On a vehicle's upper suspension pivot, a standing shaft of 24.94 mm carries the eye of a spring damper between two rubbery flanged bushes. This part fills the 74 mm between that eye and the farther bush, and so keeps both in place along the shaft. The eye's end face is 31 mm across and the bush's flange 40 mm. Hard braking pushes the suspension arm along the shaft with about 1.1 kN, and the arm swings through some 25 degrees as the wheel moves. Water and road dirt reach it. The builder needs 240 a year.

The load is small. The two bushes sit in the two eyes of the same arm, so the arm's push goes out through its far faces into the brackets that hold the shaft, and passes the spacer by. Even if all 1.1 kN came through the narrow ring where the damper's eye touches, about 200 mm², it would make only 5 MPa. Steel would add weight for nothing, so I turn it from 6061 bar and leave it bare.

The length of 74 mm is the size that matters, since it sets where the damper hangs. The bore is 25.5 mm, about half a millimetre over the shaft, so the spacer turns freely and some dirt doesn't jam it.

I make the outside 36 mm. That covers the whole face of the damper's eye and supports most of the bush's flange, yet stays inside the flange's edge. Lead-ins of 0.5 mm on all four edges help it over the shaft and keep sharp corners out of the soft bush.

The part in FreeCAD (millimetres):

```python
"""Long spacer."""

import FreeCAD as App
import Part
from FreeCAD import Vector

LEAD_IN = 0.5
BULKHEAD_X = (805, 1065)
BRACKET_T = 20
EYE_L = 42
BUSH_FLANGE = 4
BUSH_BORE = 25
EYE_X = (BULKHEAD_X[0] + BRACKET_T / 2 + BUSH_FLANGE + EYE_L / 2, BULKHEAD_X[1] - BRACKET_T / 2 - BUSH_FLANGE - EYE_L / 2)
DAMPER_X = 915
DAMPER_EYE_W = 32
SPACER_D, SPACER_BORE = 36, BUSH_BORE + 0.5
SPACER_LONG = EYE_X[1] - EYE_L / 2 - BUSH_FLANGE - (DAMPER_X + DAMPER_EYE_W / 2)


def sleeve(inside, outside, low, high, lead):
    """A ring about z, with a lead-in on its four edges."""
    base = Vector(0, 0, low)
    ring = Part.makeCylinder(outside / 2, high - low, base).cut(Part.makeCylinder(inside / 2, high - low, base))
    return ring.makeChamfer(lead, [e for e in ring.Edges if isinstance(e.Curve, Part.Circle)])


spacer = sleeve(SPACER_BORE, SPACER_D, 0, SPACER_LONG, LEAD_IN)

result = spacer
Part.show(result)
```
